This piece joins a counterbalanced spring arm to an upright steel journal at either end of the arm in a surgical ceiling light (1,200 a year). Measured from the arm's level pivot axis, the journal's axis stands 60 mm behind and its spigot begins 42 mm above; the 30 mm spigot is 0.05 mm oversize for a press fit, goes 45 mm down, is hollow for a 4.5 mm cable that must pass on into the arm, and has a 6.6 mm dimple facing the pivot 30 mm below the spigot's top to stop it turning. The pivot runs in two 16 mm bushes whose flanges bear on faces 40 mm apart, 8 mm pins lie 30 mm above and below it, a 10 mm thick link pulls on the middle of the upper pin with up to 6.5 kN, another link straddles the lower one, the arm swings 45 degrees each way, and covers that swing with the arm, 44 mm in radius outside, leave 41 mm of radius round the pivot.

The shape turns a corner, forks and hides a cable, which would take much milling from solid, so I cast it in A356 aluminium, heat treat it to T6 and machine only the seats.

A round neck, 54 mm across, leaves 12 mm of wall round the journal. It bends into a flat tongue of 40 mm radius and 40 mm width, which stays inside the covers. A slot splits the tongue for the pulling link. It is 11.5 mm wide at its floor and opens 2 degrees a side, so its core draws. At the pin each prong is about 13.5 mm thick, and 6.5 kN over 2 x 13.5 x 8 mm is 30 MPa of bearing pressure.

An 11 mm cored duct bends from the journal's bore into the slot for the cable. An M6 thread from the slot's floor takes a set screw that enters the journal's dimple. With pin holes above and below the pivot, the same casting turned over serves the other end of the arm.

The part in CadQuery (millimetres):

```python
"""Knuckle."""

from math import radians, tan
import cadquery as cq

JOURNAL_D = 30
SPIGOT_L = 45
KNUCKLE_X, KNUCKLE_Z, KNUCKLE_D = 60, 42, 54
TONGUE_R, TONGUE_W = 40, 40
COVER_R = 44
PIVOT_BUSH_D = 16
PIN_D = 8
PIN_FIT = 0.025
SLOT_X, SLOT_W, LOCK_Z, DUCT_Z, DUCT_D = -22, 11.5, 12, -14, 11  # inside the knuckle
LEVER = 30
PIN_PLACES = [(0, z) for z in (LEVER, -LEVER)]


def turned(*outline):
    """A body of revolution about y from (radius, y) corners."""
    return cq.Workplane("XY").polyline(outline).close().revolve(360, (0, 0, 0), (0, 1, 0))


def elbow(d, top, bottom, end, radius):
    """A round bar that runs down the neck from top, bends, and runs along x to end."""
    path = (
        cq.Workplane("XZ")
        .moveTo(-KNUCKLE_X, top)
        .lineTo(-KNUCKLE_X, bottom + radius)
        .tangentArcPoint((-KNUCKLE_X + radius, bottom), relative=False)
        .lineTo(end, bottom)
    )
    return cq.Workplane("XY", origin=(-KNUCKLE_X, 0, top)).circle(d / 2).sweep(path)


def knuckle_core():
    """The slot of the fork, and the duct that leads from it to the neck."""
    mouth = TONGUE_R + 10
    floor, lip = SLOT_W / 2, SLOT_W / 2 + (mouth - SLOT_X) * tan(radians(2))
    slot = (
        cq.Workplane("XY")
        .polyline([(SLOT_X, -floor), (mouth, -lip), (mouth, lip), (SLOT_X, floor)])
        .close()
        .extrude(mouth, both=True)
        .edges("|Z and <X")
        .fillet(1.5)
    )
    return slot.union(elbow(DUCT_D, 0, DUCT_Z, SLOT_X + 5, 9))


def knuckle_body():
    """A round elbow that ends in a flat tongue."""
    r, half = KNUCKLE_D / 2, TONGUE_W / 2
    cheek = turned((0, half), (COVER_R + 1.5, half), (COVER_R + 2.5, r + 1), (0, r + 1))
    tongue = turned((0, -half), (TONGUE_R - 0.7, -half), (TONGUE_R, 0), (TONGUE_R - 0.7, half), (0, half))
    return (
        elbow(KNUCKLE_D, KNUCKLE_Z, r - TONGUE_R + 1.5, 0, r + 3)
        .cut(cheek)
        .cut(cheek.mirror("XZ"))
        .union(tongue)
    )


journal = cq.Workplane("XY", origin=(-KNUCKLE_X, 0, KNUCKLE_Z)).circle(JOURNAL_D / 2).extrude(-(SPIGOT_L + 1))
pivot = cq.Workplane("XZ").circle(PIVOT_BUSH_D / 2).extrude(TONGUE_W, both=True)
pins = cq.Workplane("XZ").pushPoints(PIN_PLACES).circle((PIN_D - PIN_FIT) / 2).extrude(TONGUE_W, both=True)
lock = cq.Workplane("YZ", origin=(SLOT_X, 0, LOCK_Z)).circle(6 / 2).extrude(-30)

result = knuckle_body().cut(knuckle_core()).cut(journal).cut(pivot).cut(pins).cut(lock)
```
